A rail cart is craned into place by lugs on its outer walls, each taking a 2 t shackle with a 16 mm pin and 20 mm between its jaws. The lug joins a vertical steel wall 7.9 mm thick and 194 mm deep. A top plate overhangs that wall by 6 mm, and the lug must stay below it. Taking the wall's face and the lug's top edge as datum, it may reach 65 mm out and 150 mm down. Two of four lugs may carry the whole 1,000 kg, so each must hold 4.9 kN, pulled upward. There are eight on each product, 160 a year.

At 4.9 kN a flat plate welded on edge is enough, and laser cutting gives its outline and eye in one pass. I use 9.53 mm S235, which enters the 20 mm jaws with room to swing.

The eye is 20 mm, for the 16 mm pin. Its centre lies 28 mm from the wall, so the shackle clears the 6 mm overhang above. A 27 mm nose radius leaves 17 mm of steel round the eye: 4,900 / (2 x 17 x 9.53) = 15 MPa. The nose reaches 55 mm out.

Below the nose the edge runs back to a 10 mm toe, 120 mm down. That long root spreads the pull's lever over the wall. The bending stress there is 4,900 x 28 / (9.53 x 120² / 6) = 6 MPa, so the thin wall isn't pried at one spot.

The part in build123d (millimetres):

```python
"""Lifting lug."""

from build123d import *

T10 = 9.53
LUG_L, LUG_R, LUG_EYE, LUG_OUT, LUG_TOE, LUG_WRAP = 120, 27, 20, 28, 10, 117

with BuildPart() as part:
    with BuildSketch():
        with BuildLine():
            brow = Polyline((LUG_TOE, -LUG_L), (0, -LUG_L), (0, 0), (LUG_OUT, 0))
            nose = CenterArc((LUG_OUT, -LUG_R), LUG_R, 90, -LUG_WRAP)
            Line(nose @ 1, brow @ 0)
        make_face()
    extrude(amount=T10)
    with Locations((LUG_OUT, -LUG_R)):
        Hole(LUG_EYE / 2)

result = part.part
```
